The turret of a robot arm turns ±185° on its base, and seven leads (10, 10, 8, three of 6.5 and one of 4 mm) rise through the middle. Your part stands still in the base and keeps them away from gears and grease.

Heights are from the arm's foot. The base's iron roof has a 45 mm bore from 125 to 157, open below, and your part goes in from there. From 175 to 248 a sleeve with a 52 mm bore spins round it at up to 1,300 rpm. A lip seal for a 45 mm shaft sits in the turret from 270 to 278, with grease below it. Above that, the turret's hole is 46 mm wide. A guide with its underside at 288 turns with the turret, and its 39 mm skirt hangs down inside your part to 276.

We need 50 a year.

The seal wants a smooth, round surface and the leads want all the room inside it, so this is a thin steel tube: 44.9 mm outside and 41 mm inside. That leaves 3.5 mm to the spinning sleeve and 1 mm round the guide's skirt. It is turned from thick-walled C45 tube, because the foot needs a collar.

The collar, 54 mm across and 4 mm thick, stops against the underside of the roof at 125. Above it the seat is 45.06 mm, a press fit in the 45 mm bore, which holds the tube still against the seal's drag. Past the seat the diameter drops, so the tube slides easily through gears and seal.

It ends at 285, 3 mm below the turning guide. The top is chamfered inside and out, though the seal's lip still needs a fitting cone to pass over it. The lower mouth flares from 41 to 48 mm so that the leads bend over no sharp edge.

The part in build123d (millimetres):

```python
"""Cable tube."""

from build123d import *

SHRUNK = 0.06
BASE_H = 160
BASE_ROOF = 125
TURRET_TOP = 288
CABLE_TUBE = (45, 41)
TURNED = []


def turned(outline):
    """Adds the solid of revolution about z with this half section of (diameter, z) points."""
    TURNED[:] = outline
    return revolve(half_section(outline), Axis.Z)


def half_section(outline):
    """Sketch of a turned piece's half section from (diameter, z) points."""
    with BuildSketch(Plane.XZ) as half:
        Polygon(*[(d / 2, z) for d, z in outline], align=None)
    return half.sketch


(outer, bore), low, top = CABLE_TUBE, BASE_ROOF - 4, TURRET_TOP - 3
with BuildPart() as tube:
    turned([(bore + 7, low), (outer + 9, low), (outer + 9, BASE_ROOF), (outer + SHRUNK, BASE_ROOF), (outer + SHRUNK, BASE_H), (outer - 0.1, BASE_H + 1), (outer - 0.1, top - 1),
            (outer - 1, top), (bore + 1, top), (bore, top - 1), (bore, low + 6), (bore + 2, low + 2)])

result = tube.part
```
